A servo's second gear needs a pinion that passes 47 mN m at stall from a steel wheel below to another steel wheel, of 35 teeth, module 0.3, 20° and shift -0.4, on an axis 6.9 mm away. With the lower wheel's hub top as zero, that hub offers a reamed hole of 3.5 mm, free for 1.6 mm downward; the driven wheel's teeth lie between 2.6 and 4.0 mm, and a fixed bush ends the space at 4.15 mm. The pair turns, greased, on a fixed ground pin of 1.47 mm h5 at up to 830 rpm. We need 30,000 a year, each good for 28 N at the teeth.

Since 46 teeth share the centre distance, 11 fall to the pinion. I shift them out by 0.4 to match the wheel. With 28 N on a 1.4 mm face the flanks are heavily pressed, so it is 42CrMo4. The root is 2.79 mm across, and a 1.5 mm bore leaves 0.645 mm, too little for a bush; the steel runs on the pin itself.

The toothed length is 4 mm, although only the top 1.4 mm meshes, because the pinion must reach up from the hub. It leaves 0.15 mm of end play under the bush.

Joining it to the wheel needs no key. The teeth run on for another 1.6 mm, turned down to stubs of 3.53 mm that press into the hole. Their size is held to js8, since the press alone carries the torque. Under the stubs the bore opens to 1.6 mm, so that pressing doesn't close the H7 running bore.

The part in CadQuery (millimetres):

```python
"""Second pinion, drawn upside down: its top end, under the bush, lies at z = 0, the hub's top at z = 4, and the stubs point up."""

from math import acos, cos, degrees, dist, pi, radians, sin, tan
import cadquery as cq

CHAMFER = 0.1
MODULE = 0.3
TEETH = 11
SHIFT = 0.4
THINNING = 0.025
TIP_D = 4.1
FACE = 4
PRESSURE_ANGLE = 20
ROOT_FILLET = 0.35
GEAR_BORE = 1.5
SEAT_D = 3.5
SEAT_LENGTH = 1.6
RELIEF_D = 1.6
STUB_PRESS = 0.03  # of a pinion's stubs in its wheel
ROOT_D = MODULE * (TEETH - 2.5 + 2 * SHIFT)


def gear_outline():
    """Involute spur gear with one tooth on +x."""
    pitch_r = MODULE * TEETH / 2
    angle = radians(PRESSURE_ANGLE)
    base_r, root_r, tip_r = pitch_r * cos(angle), ROOT_D / 2, TIP_D / 2
    thickness = MODULE * (pi / 2 + 2 * SHIFT * tan(angle)) - THINNING

    def flank(r, side, tooth, aside=0):
        roll = acos(min(base_r / r, 1))
        half = thickness / (2 * pitch_r) + tan(angle) - angle - tan(roll) + roll + aside / r
        return polar(r, 360 * tooth / TEETH + side * degrees(half))

    root_gap = dist(flank(root_r, 1, 0), flank(root_r, -1, 1))
    fillet_r = min(ROOT_FILLET * MODULE, 0.44 * root_gap)
    bulge = fillet_r * (1 - cos(pi / 4))
    foot_r = max(base_r, root_r + fillet_r)
    middle_r = (foot_r + tip_r) / 2
    outline = cq.Workplane("XY").moveTo(*flank(root_r, -1, 0, fillet_r))
    for tooth in range(TEETH):
        outline = outline.threePointArc(flank(root_r + bulge, -1, tooth, bulge), flank(root_r + fillet_r, -1, tooth))
        if foot_r == base_r:
            outline = outline.lineTo(*flank(base_r, -1, tooth))
        outline = (
            outline.threePointArc(flank(middle_r, -1, tooth), flank(tip_r, -1, tooth))
            .threePointArc(flank(tip_r, 0, tooth), flank(tip_r, 1, tooth))
            .threePointArc(flank(middle_r, 1, tooth), flank(foot_r, 1, tooth))
        )
        if foot_r == base_r:
            outline = outline.lineTo(*flank(root_r + fillet_r, 1, tooth))
        outline = (
            outline.threePointArc(flank(root_r + bulge, 1, tooth, bulge), flank(root_r, 1, tooth, fillet_r))
            .threePointArc(flank(root_r, 0, tooth + 0.5), flank(root_r, -1, tooth + 1, fillet_r))
        )
    return outline.close()


def polar(r, angle):
    return r * cos(radians(angle)), r * sin(radians(angle))


def half_section(*points):
    """A closed profile of (radius, height) points, to be revolved about z."""
    return cq.Workplane("XZ").polyline(points).close()


def hole_section(d, length, lead_in=CHAMFER):
    """A through hole that is entered from its upper end."""
    r = d / 2
    return half_section((0, 0), (r, 0), (r, length - lead_in), (r + lead_in, length), (0, length))


length, stub_r = FACE + SEAT_LENGTH, (SEAT_D + STUB_PRESS) / 2
around_stub = half_section(
    (stub_r, FACE), (TIP_D, FACE), (TIP_D, length), (stub_r - CHAMFER, length), (stub_r, length - CHAMFER)
).revolve(360, (0, 0, 0), (0, 1, 0))
relief = hole_section(RELIEF_D, SEAT_LENGTH).revolve(360, (0, 0, 0), (0, 1, 0)).translate((0, 0, FACE))

result = (
    gear_outline()
    .extrude(length)
    .cut(around_stub)
    .cut(cq.Workplane("XY").circle(GEAR_BORE / 2).extrude(length))
    .cut(relief)
)
```
